The wrist of an underwater grabber must stop 90° to each side of its middle position. At every start the drive runs gently against one stop to find its zero. 40 a year, one per vehicle.

View from the front, x right and y up from the wrist's axis:
- Fixed side: an aluminium clamp block whose front face has two M3 threads, 7.5 mm deep, at (26, -13) and (26, 4.5).
- Moving side: a hub 20 mm across with a straight lug, 8 mm thick. In the middle position the lug stands upright left of the axis, from x -11 to -3, and reaches 18 mm up and down. A 3.3 mm fillet joins its inner face to the hub, so that face is flat only from 13.3 mm above and below the axis. Its corners sweep a radius of 20.7 mm. It lies from 1 to 9 mm ahead of the clamp's face.
- Further out, the grabber's back turns 9 mm ahead of that face.

The drive's torque is limited to 3 N m. Sea water.

The lug's inner face runs 3 mm off the axis, so a tongue 6 mm high, centred on the axis, meets it exactly at 90° both ways. One tongue makes both stops.

Its tip is at x 13.5, clear of the 20 mm hub, 0.2 mm beyond the end of the hub's fillet and 4.5 mm inside the lug's reach. The rest of the plate starts at x 21, just outside the lug's sweep. Contact is about 15.5 mm from the axis, so 3 N m press with 194 N. At the tongue's root that bends a 6 x 6 mm section to 194 x 5.5 / 36 = 30 MPa.

A flat part with this load is laser-cut from 6 mm 6061 sheet. At that thickness it overlaps the lug by 5 mm and leaves 3 mm to the grabber's back. A cap screw's head would rub there, so the two holes are countersunk. A third hole hangs the plate in the anodising bath.

The part in CadQuery (millimetres):

```python
"""Stop plate."""

import cadquery as cq

CLEAR = {2: 2.4, 3: 3.4, 4: 4.5, 5: 5.5, 6: 6.6, 8: 9}
CSK_D = 6.8  # countersink for ISO 10642 M3
STOP_T, STOP_X, STOP_Y, STOP_HOLES = 6, (13.5, 21, 31), (-17.5, 9.5), [(26, -13), (26, 4.5)]  # stop plate; a lug on the palm meets its tongue from above and below
TONGUE = 6
STOP_HANGER = (26, -4.25)


def plate(points, thickness):
    """A plate through (x, y, radius), with its corners rounded."""
    body = cq.Workplane("XY").polyline([p[:2] for p in points]).close().extrude(thickness)
    for x, y, radius in points:
        body = body.edges(cq.selectors.NearestToPointSelector((x, y, thickness / 2))).fillet(radius)
    return body


(tip, inner, outer), (low, high), half = STOP_X, STOP_Y, TONGUE / 2
result = (
    plate([(inner, low, 1), (outer, low, 1), (outer, high, 2), (inner, high, 1), (inner, half, 1), (tip, half, 0.5), (tip, -half, 0.5), (inner, -half, 1)], STOP_T)
    .faces(">Z")
    .workplane(origin=(0, 0, STOP_T))
    .pushPoints(STOP_HOLES)
    .cskHole(CLEAR[3], CSK_D, 90)
    .faces(">Z")
    .workplane(origin=(0, 0, STOP_T))
    .pushPoints([STOP_HANGER])  # it hangs by this hole in the anodising bath
    .hole(CLEAR[3])
)
```
